Where a robot's cable harness passes the elbow, its two clamps must stand out from the castings so that the cables can swing freely. Each support fixes to two M6 threads, 44 mm apart. With the line between them as datum, the clamp's middle lies 98 mm out. The clamp has a base of 50 × 72 mm and is held by two M6 screws, 58 mm apart, that reach 6 mm beyond its base; the back of the support isn't accessible once fitted. Allow 100 N from the harness in any direction, with constant reversals, in dust and splashes. The yearly need is 600.

A flat plate is enough, since both faces are parallel; there is nothing to bend. Laser-cut S235 with a powder coat suits the place.

Nobody can hold a nut behind it, so the clamp's screws go into threads in the plate itself. That sets the thickness: 6.35 mm gives the M6 screws their full 6 mm. These two holes are drilled and tapped after cutting, while the two fixing holes are plain, 6.6 mm.

The plate is 140 × 76 mm with 4 mm corners, 2 to 3 mm larger than the clamp's base on its three outer sides. Across the fixing holes 100 N × 98 mm = 9.8 N m gives about 23 MPa, low enough for endless reversals, and the clamp moves by only 0.1 mm.

The part in CadQuery (millimetres):

```python
"""Clamp bracket."""

import cadquery as cq

CLEAR = {3: 3.4, 4: 4.5, 5: 5.5, 6: 6.6, 8: 9, 10: 11, 12: 13.5, 16: 17.5, 20: 22}
CLAMP_SIZE = (50, 72, 56)
CLAMP_PITCH = 58
STRAP_SHEET = 6.35
LONG_STRAP = 98


def pair_of(pitch, x=0):
    return [(x, v * pitch / 2) for v in (-1, 1)]


STRAP_SPOTS = pair_of(44)

reach = LONG_STRAP

half = CLAMP_SIZE[1] / 2 + 2

result = (
    cq.Workplane("XY", origin=(-14, 0, 0))
    .box(14 + reach + CLAMP_SIZE[0] / 2 + 3, 2 * half, STRAP_SHEET, centered=(False, True, False))
    .edges("|Z")
    .fillet(4)
    .faces(">Z")
    .workplane(origin=(0, 0, 0))
    .pushPoints(STRAP_SPOTS)
    .hole(CLEAR[6])
    .pushPoints(pair_of(CLAMP_PITCH, reach))
    .hole(6)
)
```
